- Joins an oil-flooded vane pump to its 5 kg motor and carries both; keep it light. 1,500 a year.
- Datum: shaft axis in the pump's face; x across, y up, z negative toward the motor.
- Pump block 72 x 66: M5 at x ±29, y ±26; 4 mm dowels 5 proud at (±30, 14); gas inlet 8 at (−27, −14), O-ring 10 x 1.5; bleed at (30, −7) behind a sprung 4 mm ball.
- Oil box round the block: M5 at x ±45, y −49/62.
- Motor at z −44: spigot 50 x 2.5, M5 on 87 square, 0.55 N·m. Coupling 30 across, 17 proud; set screw at z −32.5, keyed from below.
- Shaft 10, seal 22 x 7; both need oil.
- Foot plate at y −58: M6 at x ±30, z −34/−10.
- Top, y 70, z −25: M16 suction fitting at x −27; M10 bleed screw at x 30, O-ring in a 14 bore. An M4 x 8 set screw from the right, at y 57.5 and sunk 8, stops it after two turns.

Almost every face carries an interface, so this is a block milled from 6061: 102 x 128 x 44, about 520 cm³ after its bores. Iron would add 2.3 kg. It is painted outside.

The shaft bores step down from the motor's side, 50, 36, 22 and 18, so one setting lines up motor, coupling and seal. The 36 leaves the coupling 3 all round. A 5 mm hole from below reaches its set screw.

Gas comes down a 10 bore and turns into an 8 hole to the pump. The groove round that hole is 1.15 deep, which squeezes the 1.5 cord by 23 %.

A groove 6 wide and 3 deep crosses the pump face from y −44 to 44. It runs out past the 66 high block into the oil box, so oil floods the shaft and its seal.

The bleed screw's 14 bore starts with a rounded 20° lead-in, 2 long, so its O-ring isn't cut. The ball sits in a 4.5 bore, 9 deep, which opens at the pump face for assembly.

CAD program (CadQuery, mm):

```python
"""Adaptor."""

from math import radians, tan
import cadquery as cq

G_EIGHTH = 9.73
PITCH = {2: 0.4, 3: 0.5, 4: 0.7, 5: 0.8, 6: 1, 8: 1.25, G_EIGHTH: 0.907, 10: 1.5, 16: 1.5, 24: 1.5}
CLEAR = {3: 3.4, 4: 4.5, 5: 5.5, 6: 6.6}
PORT, PORT_L, SEAT_D, SEAT_H = 16, 21, 21.5, 1.5  # the suction fitting is M16 x 1.5, with its O-ring in a counterbore
TAPPED = {2: 3, 3: 5.5, 4: 10, 5: 13.5, 6: 14.5}  # depths of thread
GLAND_H = 1.15  # under a face, for a cord of 1.5
PUMP_W, PUMP_TOP, PUMP_FOOT, ADAPTOR_L = 102, 70, -58, 44
SUCTION = (-27, -14)
BALLAST = (30, -7)
TOP_Z = -25
BOX_SCREWS = [(x, y) for x in (-45, 45) for y in (-49, 62)]
MOTOR_SCREWS = [(x, y) for x in (-43.5, 43.5) for y in (-43.5, 43.5)]
PLATE_SCREWS = [(x, z) for x in (-30, 30) for z in (-34, -10)]
SIDE_HOLE_Y, SIDE_HOLE = 57, (6, 8)
STACK_SCREWS = [(x, y) for x in (-29, 29) for y in (-26, 26)]
DOWELS = [(-30, 14), (30, 14)]
DOWEL_HOLE = 4.1
DOWEL_ROOM = 7
SUCTION_D = 8
AIR_D = 3
SUCTION_GLAND = (10, 14)
FEED_Y, FEED_W, FEED_H = 41, 6, 3  # oil floods the shaft seal and the front journal through this groove
BALL_BORE = (4.5, 9)
BALLAST_SEAT, COUPLING_Z, SEAL_Z = PUMP_TOP - 42, -62, -17.5
COUPLING_L, SET_SCREW_Z, KEY_HOLE = 35, 5.5, 5
KEY_HOLE_Z = COUPLING_Z + COUPLING_L - SET_SCREW_Z  # a hexagon key reaches the set screw from below
SHAFT_BORE = (50, 3), (36, 19), (22, ADAPTOR_L + SEAL_Z), (18, ADAPTOR_L)  # motor spigot, coupling, seal, oil: diameter and depth
SUCTION_BORE = (PORT - PITCH[PORT], PORT_L + 3), (10, PUMP_TOP - SUCTION[1] + 5)
BALLAST_BORE = (14, 21), (10, 38), (8.5, PUMP_TOP - BALLAST_SEAT), (7, PUMP_TOP - BALLAST[1] + 2)  # O-ring, thread, air, seat
LEAD_IN_L, LEAD_IN_ANGLE, LEAD_IN_BLEND = 2, 20, 0.5  # eases the ballast O-ring into its bore, ISO 3601-2
BALLAST_MOUTH = BALLAST_BORE[0][0] + 2 * LEAD_IN_L * tan(radians(LEAD_IN_ANGLE))
KEEPER_Y = PUMP_TOP - 12.5
KEEPER_SUNK = 8

# faces of the block: plane, and the sense of its normal that leads into the metal
# named as the block lies on its motor face: TOP is the pump's face, BOTTOM the motor's, BACK the upper side (y 70), FRONT the foot (y -58)
TOP = cq.Plane.named("XY"), -1
BOTTOM = cq.Plane.named("XY", (0, 0, -ADAPTOR_L)), 1
BACK = cq.Plane.named("XZ", (0, PUMP_TOP, 0)), 1
FRONT = cq.Plane.named("XZ", (0, PUMP_FOOT, 0)), -1
RIGHT = cq.Plane.named("YZ", (PUMP_W / 2, 0, 0)), -1
LEFT = cq.Plane.named("YZ", (-PUMP_W / 2, 0, 0)), 1


def drill(face, places, d, depth):
    plane, inward = face
    return cq.Workplane(plane).pushPoints(places).circle(d / 2).extrude(inward * depth)


def tap(face, places, m, depth=None):
    depth = depth or TAPPED[m]
    return drill(face, places, m, depth).union(drill(face, places, m - PITCH[m], depth + 2 * PITCH[m]))


adaptor = (
    cq.Workplane("XY")
    .box(PUMP_W, PUMP_TOP - PUMP_FOOT, ADAPTOR_L, centered=(True, False, False))
    .translate((0, PUMP_FOOT, -ADAPTOR_L))
    .edges("|Z")
    .fillet(4)
)
for d, depth in SHAFT_BORE:
    adaptor = adaptor.cut(drill(BOTTOM, [(0, 0)], d, depth))

for d, depth in ((SEAT_D, SEAT_H), (PORT, PORT_L), *SUCTION_BORE):
    adaptor = adaptor.cut(drill(BACK, [(SUCTION[0], TOP_Z)], d, depth))
suction_gland = (
    cq.Workplane("XY")
    .center(*SUCTION)
    .circle(SUCTION_GLAND[1] / 2)
    .circle(SUCTION_GLAND[0] / 2)
    .extrude(-GLAND_H)
)
feed = cq.Workplane("XY").slot2D(2 * FEED_Y + FEED_W, FEED_W, 90).extrude(-FEED_H)
adaptor = (
    adaptor.cut(drill(TOP, [SUCTION], SUCTION_D, -TOP_Z))
    .cut(suction_gland)
    .cut(feed)
    .cut(drill(FRONT, [(0, KEY_HOLE_Z)], KEY_HOLE, 1 - PUMP_FOOT - SHAFT_BORE[1][0] / 2))
)

for d, depth in BALLAST_BORE:
    adaptor = adaptor.cut(drill(BACK, [(BALLAST[0], TOP_Z)], d, depth))
lead_in = cq.Solid.makeCone(
    BALLAST_MOUTH / 2,
    BALLAST_BORE[0][0] / 2,
    LEAD_IN_L,
    pnt=cq.Vector(BALLAST[0], PUMP_TOP, TOP_Z),
    dir=cq.Vector(0, -1, 0),
)
adaptor = (
    adaptor.cut(cq.Workplane(obj=lead_in))
    .edges(
        cq.selectors.BoxSelector(
            (BALLAST[0] - 1, PUMP_TOP - LEAD_IN_L - 1, TOP_Z - 1),
            (BALLAST[0] + 1, PUMP_TOP + 1, TOP_Z + 1),
        )
    )
    .fillet(LEAD_IN_BLEND)
)

adaptor = (
    adaptor.cut(drill(RIGHT, [(BALLAST_SEAT + AIR_D, TOP_Z)], AIR_D, PUMP_W / 2 - BALLAST[0]))  # air comes in here
    .cut(drill(TOP, [BALLAST], AIR_D, -TOP_Z))
    .cut(drill(TOP, [BALLAST], *BALL_BORE))
    .cut(drill(RIGHT, [(KEEPER_Y, TOP_Z)], CLEAR[4], KEEPER_SUNK - 1))
    .cut(drill(RIGHT, [(KEEPER_Y, TOP_Z)], 4, PUMP_W / 2 - BALLAST[0]))
    .cut(tap(LEFT, [(SIDE_HOLE_Y, TOP_Z)], *SIDE_HOLE))
    .cut(tap(TOP, STACK_SCREWS + BOX_SCREWS, 5))
    .cut(drill(TOP, DOWELS, DOWEL_HOLE, DOWEL_ROOM))
    .cut(tap(BOTTOM, MOTOR_SCREWS, 5))
    .cut(tap(FRONT, PLATE_SCREWS, 6))
)

result = adaptor
```
